This upright divides a wardrobe into a hanging bay on its left and a shelf bay on its right. Heights are from the case's underside and depths from its front: it stands in 18.2 mm trenches, 4 mm deep, in the floor (top face at 15) and the ceiling (1,542), between a jamb ending at depth 20 and a 6 mm back panel at 452, screwed to it at heights 100, 780 and 1,460 with 3 x 20 mm screws. On the right it carries 12 mm shelves centred at 621, 990, 1,176 and 1,362, with round noses at depth 40, a 9 mm shelf at 278, and 10 x 12 mm drawer runners at 552, 806 and 921, 400 mm long from depth 20 and standing 6 mm proud. On the left it takes a 12 mm shelf at 1,400, nose at depth 24, and 12 mm sockets, 8 mm deep, at depth/height 80/210, 220/230, 80/335 and 220/355. Each wide shelf brings 50 N; 150 a year.

Shelves are glued across the whole depth, so the board must not swell. Veneered plywood, 18 mm thick, does that and fills the trenches. It measures 432 x 1,535 mm.

The housings for the 12 mm shelves are 6 mm deep, a third of the thickness. Those for the runners and the thin shelf are 4 mm deep, which leaves each 10 mm runner 6 mm proud. The shelf housings run out at the back, so shelves can slide in after the case is glued. Their round front ends, left by the router, fit the noses.

Four 12.25 mm bores, 8.5 mm deep, take the sockets. No cut on one face lies opposite a cut on the other. Three 2.1 mm pilots in the rear edge take the back panel's screws. The router needs two set-ups, one for each face.

The part in FreeCAD (millimetres):

```python
"""Partition."""

import FreeCAD as App
import Part
from FreeCAD import Vector

FIT = 0.2  # play in a glued joint
DEPTH, CASE_H = 458, 1560
SIDE_T, FLOOR_T, TOP_T, SHELF_T, SMALL_SHELF_T = 18, 15, 18, 12, 9
HOUSING, SHALLOW = 6, 4  # depth of the 12 mm shelves' housings, and of all the others
BACK_T = 6
LIPPING = 20
CEILING = CASE_H - TOP_T
BACK_Y = DEPTH - BACK_T
SHELF_Y, LOW_SHELF_Z, DRAWER_SHELF_Z, SHELF_PITCH, SMALL_SHELF_Z = 40, 621, 990, 186, 278
CUBBY_Z = DRAWER_SHELF_Z + SHELF_PITCH, DRAWER_SHELF_Z + 2 * SHELF_PITCH
HAT_Y = 24
HAT_Z = 1400
SHALLOW_Z, SHALLOW_H, DEEP_H = 890, 62, 106
DRAWERS = {"Collar": (SHALLOW_Z, SHALLOW_H),
           "Shirt": (753, DEEP_H),
           "Sock": (521, SHALLOW_H)}
DRAWER_Y = 14
DRAWER_L = 400
LAP = 6
RUNNER_H = 12
LONG = (3, 20)
PILOT_D = 2.1
ROD_D = 8
SHOE_RODS = [(y, z + rise) for z in (210, 335) for y, rise in ((80, 0), (220, 20))]
SOCKET_WALL = 2
SOCKET_IN = 8
RUNNERS = [z + high / 2 for z, high in DRAWERS.values()]
BACK_SCREWS = [(-SIDE_T / 2, CASE_H / 2 + k * 680) for k in (-1, 0, 1)]


def housings(face_x, start, heights, length, width, depth):
    """Round-ended trenches along y, sunk from a face; the sign of the depth is its way along x."""
    r = (width + FIT) / 2
    end = start + length
    trenches = []
    for z in heights:
        front_low, front_high = Vector(face_x, start, z - r), Vector(face_x, start, z + r)
        back_low, back_high = Vector(face_x, end, z - r), Vector(face_x, end, z + r)
        outline = Part.Wire([
            Part.LineSegment(front_low, back_low).toShape(),
            Part.Arc(back_low, Vector(face_x, end + r, z), back_high).toShape(),
            Part.LineSegment(back_high, front_high).toShape(),
            Part.Arc(front_high, Vector(face_x, start - r, z), front_low).toShape(),
        ])
        trenches.append(Part.Face(outline).extrude(Vector(depth, 0, 0)))
    return trenches


def nose(thickness):
    return (thickness - 1) // 2


def shelf_housings(face_x, front, heights, depth, thickness=SHELF_T):
    """Open at the back; the round end takes the shelf's nose."""
    return housings(face_x, front + nose(thickness), heights, DEPTH, thickness, depth)


hanging_face = -SIDE_T
fitted_face = 0

partition = Part.makeBox(
    SIDE_T, BACK_Y - LIPPING, CEILING - FLOOR_T + 2 * SHALLOW,
    Vector(-SIDE_T, LIPPING, FLOOR_T - SHALLOW),
)

sockets = [
    Part.makeCylinder((ROD_D + 2 * SOCKET_WALL + 0.25) / 2, SOCKET_IN + 0.5,
                      Vector(hanging_face, y, z), Vector(1, 0, 0))
    for y, z in SHOE_RODS
]
partition = partition.cut(shelf_housings(hanging_face, HAT_Y, [HAT_Z], HOUSING) + sockets)

partition = partition.cut(
    shelf_housings(fitted_face, SHELF_Y, [LOW_SHELF_Z, DRAWER_SHELF_Z, *CUBBY_Z], -HOUSING)
    + housings(fitted_face, DRAWER_Y + LAP, RUNNERS, DRAWER_L, RUNNER_H, -SHALLOW)
    + shelf_housings(fitted_face, SHELF_Y, [SMALL_SHELF_Z], -SHALLOW, SMALL_SHELF_T)
)

pilots = [
    Part.makeCylinder(PILOT_D / 2, LONG[1], Vector(x, DEPTH, z), Vector(0, -1, 0))
    for x, z in BACK_SCREWS
]
partition = partition.cut(pilots)

result = partition.removeSplitter()
Part.show(result)
```
